Closes a quadcopter arm from below, over a motor and a bevel gear. Datum in mm: where motor and rotor axes cross; x toward the body along the motor, z up the rotor.
- Joint with the arm at z 0. The arm is a half tube, 10.6 outside, ending in a gear housing 11.6 outside with a 9.6 bore.
- Motor can 8.5 x 23, x 5.55 to 28.55. It must not turn under 2.1 mN·m; a silicone pad 4 x 3 x 1.5 is available. It runs hot.
- Lower rotor bush 3 x 2.5, underside at z −4.8, in line with another in the arm at z 5.
- Turning inside: rotor shaft 1.47 in the bushes' 1.5 bores, down to z −5; bevel gear 8.8 across from z 1.4 up, its 3.3 hub ending 0.04 above the lower bush; pinion 6 across on the motor's shaft, x 2 to 4.9.
- 1.4 x 5 screws into bosses: (31.05, 0) ending at z 0, and (0, ±7.45) ending at z −4.3.
- It also closes the hinge block, 10.6 wide, to x 44.75. Its underside there, z −1, is the stop of the folded wing.
- Nothing, screw heads included, below z −6.7.
- 240,000 yearly.

What matters most is that the lower bush lines up with the one in the arm, and screws in clearance holes cannot do that. Three lugs therefore rise 1.3 mm into the housing's bore with 0.01 mm of radial play, and the screws only clamp. PP mouldings of this size vary by several hundredths of a millimetre, so that play is only a mean: the lugs are first moulded small, and their steel is then cut until they just enter. The shaft bears the rest: with 0.03 mm of play in bushes 2.5 long and 9.8 apart, it turns freely up to about 0.03 / 2.5 x 9.8 = 0.12 mm out of line.

I mould it in PP, which is light and tough. It completes the arm's tube, so the wall round the can is just under 1.1 mm. The seat is 0.05 mm smaller than the can. The silicone pad sits in a pocket under the can and is squeezed by 0.3 of its 1.5 mm, which grips the can whatever the seat's exact size.

Four slots on each shoulder cool the motor, and six 1.5 mm holes air the gear room. Two ears carry the screws beside the gear housing. Toward the body the cover thins to a flat tongue, 1 mm thick, that closes the hinge block and lands on the body when the wing is folded.

The part in CadQuery (millimetres):

```python
"""Arm cover. The brief's datum lies at (52.75, 0, 6.7) here, and x points away from the body."""

from math import radians, tan
import cadquery as cq

WALL = 1.1
DRAFT = 0.6
LEAN = tan(radians(DRAFT))
SIDES = (1, -1)
SMALL_CLEAR = 1.6
SMALL_BOSS_D = 2.9
FRAME_IN = 20.5
FRAME_OUT = 85
ROTOR_X = (FRAME_IN + FRAME_OUT) / 2
MOTOR_Z = 6.7
ARM_R = 5.3
SLOT_XS, SLOT_W, SLOT_IN, SLOT_LIP = (27.9, 34, 40, 44.2), 3.2, 1.2, 1.7
GRIP_X, GRIP_L, GRIP_W, GRIP_T, GRIP_SQUEEZE, GRIP_KEEL_Z = 26.8, 4, 3, 1.5, 0.3, 0.4  # the pad that holds a motor
HOUSING_R = 5.8
HOUSING_WALL = 1
HOUSING_BOTTOM = 1
NECK_D = 5
BREATHER_R = 3.7
BREATHER_D = 1.5
BREATHERS = 6
EAR_Y = 7.45
EAR_Z = 1.3
EAR_W = 3.4
LUG_W, LUG_T, LUG_H, LUG_PLAY, LUGS = 1.3, 0.9, 1.3, 0.01, 3  # the cover's pilot in the gear housing's bore
ROOT_SCREW_X = 21.7
TONGUE_T = 1
TONGUE_END_X = 8
MOTOR_D = 8.5
MOTOR_L = 23
MOTOR_X = ROTOR_X - 5.55  # front face of the can
SEAT_PLAY = 0.2
GRIP_Z = MOTOR_Z - MOTOR_D / 2 - GRIP_T + GRIP_SQUEEZE
PINION_ROOM_D = 6.6
BUSH_D = 3
BUSH_L = 2.5
LOWER_BUSH_Z = 1.9
SHAFT_CLEAR = 1.9
PUSH_FIT = 0.05


def rib(x0, x1, y0, y1, root, tip):
    """A rectangular rib, pad or pocket with draft."""
    way = 1 if tip > root else -1
    plane = cq.Plane(origin=((x0 + x1) / 2, (y0 + y1) / 2, root), xDir=(1, 0, 0), normal=(0, 0, way))
    return cq.Workplane(plane).rect(abs(x1 - x0), abs(y1 - y0)).extrude(abs(tip - root), taper=DRAFT)


def boss(d, root, tip):
    """A round boss or hole with draft, on the z axis."""
    way = 1 if tip > root else -1
    height = abs(tip - root)
    return cq.Workplane(obj=cq.Solid.makeCone(d / 2, d / 2 - height * LEAN, height, cq.Vector(0, 0, root), cq.Vector(0, 0, way)))


def lead_in(d, mouth, way, size=0.3):
    """The chamfer at the mouth of a bore on the z axis that runs the given way."""
    return cq.Workplane(obj=cq.Solid.makeCone(d / 2 + size, d / 2 - 0.1, size + 0.1, cq.Vector(0, 0, mouth), cq.Vector(0, 0, way)))


def pad(x0, x1, y0, y1, z0, z1):
    """A low pad or window that needs no draft."""
    return cq.Workplane("XY", origin=(x0, y0, z0)).box(x1 - x0, y1 - y0, z1 - z0, centered=False)


def arm_slots():
    """Four cooling slots on each shoulder of the motor tube. The first pair stops short of the motor's pad."""
    starts = [GRIP_W / 2 + 1.2 if x == SLOT_XS[0] else SLOT_IN for x in SLOT_XS]
    return (
        cq.Workplane("XY", origin=(0, 0, MOTOR_Z - ARM_R - 0.5))
        .pushPoints([(x, s * (start + 4)) for x, start in zip(SLOT_XS, starts) for s in SIDES])
        .slot2D(8, SLOT_W, 90)
        .extrude(ARM_R + 0.5 - SLOT_LIP, taper=DRAFT)
    )


def motor_seat():
    """Half in the arm and half in the cover, with a shoulder at each end of the can."""
    can = (
        cq.Workplane("YZ", origin=(MOTOR_X - MOTOR_L - SEAT_PLAY, 0, MOTOR_Z))
        .circle((MOTOR_D - PUSH_FIT) / 2)
        .extrude(MOTOR_L + SEAT_PLAY)
    )
    pinion_room = cq.Workplane("YZ", origin=(MOTOR_X, 0, MOTOR_Z)).circle(PINION_ROOM_D / 2).extrude(ROTOR_X - MOTOR_X)
    return can.union(pinion_room)


def cover_screw_places():
    return [(ROOT_SCREW_X, 0), (ROTOR_X, EAR_Y), (ROTOR_X, -EAR_Y)]


def cover_hollow():
    """All that the core forms in an arm cover."""
    floor = HOUSING_BOTTOM + HOUSING_WALL
    top = LOWER_BUSH_Z + BUSH_L - 0.8
    at_rotor = (ROTOR_X, 0, 0)
    bush = cq.Workplane("XY", origin=(ROTOR_X, 0, LOWER_BUSH_Z)).circle((BUSH_D - PUSH_FIT) / 2).extrude(MOTOR_Z - LOWER_BUSH_Z)
    return (
        motor_seat()
        .union(pad(GRIP_X - GRIP_L / 2 - 0.2, GRIP_X + GRIP_L / 2 + 0.2, -GRIP_W / 2 - 0.2, GRIP_W / 2 + 0.2, GRIP_Z, MOTOR_Z - 2))
        .union(boss(2 * (HOUSING_R - HOUSING_WALL), MOTOR_Z, floor).translate(at_rotor))
        .cut(boss(NECK_D - 0.2, floor - 0.1, top).translate(at_rotor))
        .union(bush)
        .union(lead_in(BUSH_D - PUSH_FIT, top, -1, 0.2).translate(at_rotor))
    )


def pilot_lug():
    """A rib in the cover's cup that rises into the bore of the arm's gear housing, and so lines up the two bushes."""
    bore, floor, top = HOUSING_R - HOUSING_WALL, HOUSING_BOTTOM + HOUSING_WALL - 0.1, MOTOR_Z + LUG_H
    fit, inner = bore - LUG_PLAY, bore - LUG_T
    return (
        cq.Workplane("XZ")
        .polyline([
            (inner - (top - floor) * LEAN, floor),
            (bore + 0.2, floor),
            (bore + 0.2, MOTOR_Z),
            (fit, MOTOR_Z),
            (fit - 0.01, top - 0.5),
            (fit - 0.3, top),
            (inner, top),
        ])
        .close()
        .revolve(360, (0, 0), (0, 1))
        .intersect(rib(0, HOUSING_R, -LUG_W / 2, LUG_W / 2, floor, top))
    )


def make_arm_cover():
    tongue_z = MOTOR_Z - TONGUE_T
    tube = (
        cq.Workplane("YZ", origin=(ROOT_SCREW_X + 0.2, 0, MOTOR_Z))
        .moveTo(-ARM_R, 0)
        .threePointArc((0, -ARM_R), (ARM_R, 0))
        .close()
        .extrude(ROTOR_X - ROOT_SCREW_X - 0.2)
    )
    root_draft = (
        cq.Workplane("XZ")
        .polyline([(ROOT_SCREW_X, MOTOR_Z), (ROOT_SCREW_X + 0.2, MOTOR_Z), (ROOT_SCREW_X + 0.3, 0), (ROOT_SCREW_X, 0)])
        .close()
        .extrude(ARM_R + 1, both=True)
    )
    cup = (
        cq.Workplane("XZ", origin=(ROTOR_X, 0, 0))
        .polyline([(0, MOTOR_Z), (HOUSING_R, MOTOR_Z), (HOUSING_R - 0.07, HOUSING_BOTTOM), (0, HOUSING_BOTTOM)])
        .close()
        .revolve(360, (0, 0), (0, 1))
        .faces("<Z")
        .edges()
        .fillet(0.3)
    )
    ears = cq.Workplane("XY", origin=(ROTOR_X, 0, EAR_Z)).slot2D(2 * EAR_Y + EAR_W, EAR_W, 90).extrude(WALL)
    cover = (
        tube.cut(root_draft)
        .union(cup)
        .union(ears)
        .union(rib(ROTOR_X - EAR_W / 2, ROTOR_X + EAR_W / 2, -HOUSING_R - 0.1, HOUSING_R + 0.1, EAR_Z + WALL, MOTOR_Z))
        .union(pad(TONGUE_END_X, ROOT_SCREW_X + 1, 0.15 - ARM_R, ARM_R - 0.15, tongue_z, MOTOR_Z))  # it closes the hinge block
        .union(rib(GRIP_X - GRIP_L / 2 - 1.1, GRIP_X + GRIP_L / 2 + 1.1, -GRIP_W / 2 - 1.15, GRIP_W / 2 + 1.15, MOTOR_Z - 3, GRIP_KEEL_Z))  # round the motor's pad
        .cut(cover_hollow())
        .cut(arm_slots())
        .cut(boss(SMALL_BOSS_D + 0.35, 0, tongue_z).translate((ROOT_SCREW_X - 0.1, 0, 0)))
    )

    screw_holes = cq.Workplane("XY").pushPoints(cover_screw_places()).circle(SMALL_CLEAR / 2).extrude(MOTOR_Z)
    shaft_hole = cq.Workplane("XY", origin=(ROTOR_X, 0, 0)).circle(SHAFT_CLEAR / 2).extrude(MOTOR_Z)
    breathers = (
        cq.Workplane("XY", origin=(ROTOR_X, 0, 0))
        .polarArray(BREATHER_R, 180 / BREATHERS, 360, BREATHERS)
        .circle(BREATHER_D / 2)
        .extrude(HOUSING_BOTTOM + HOUSING_WALL + 0.5)
    )
    cover = cover.cut(screw_holes).cut(shaft_hole).cut(breathers)

    lug = pilot_lug()
    for i in range(LUGS):
        cover = cover.union(lug.rotate((0, 0, 0), (0, 0, 1), i * 360 / LUGS).translate((ROTOR_X, 0, 0)))
    return cover


result = make_arm_cover()
```
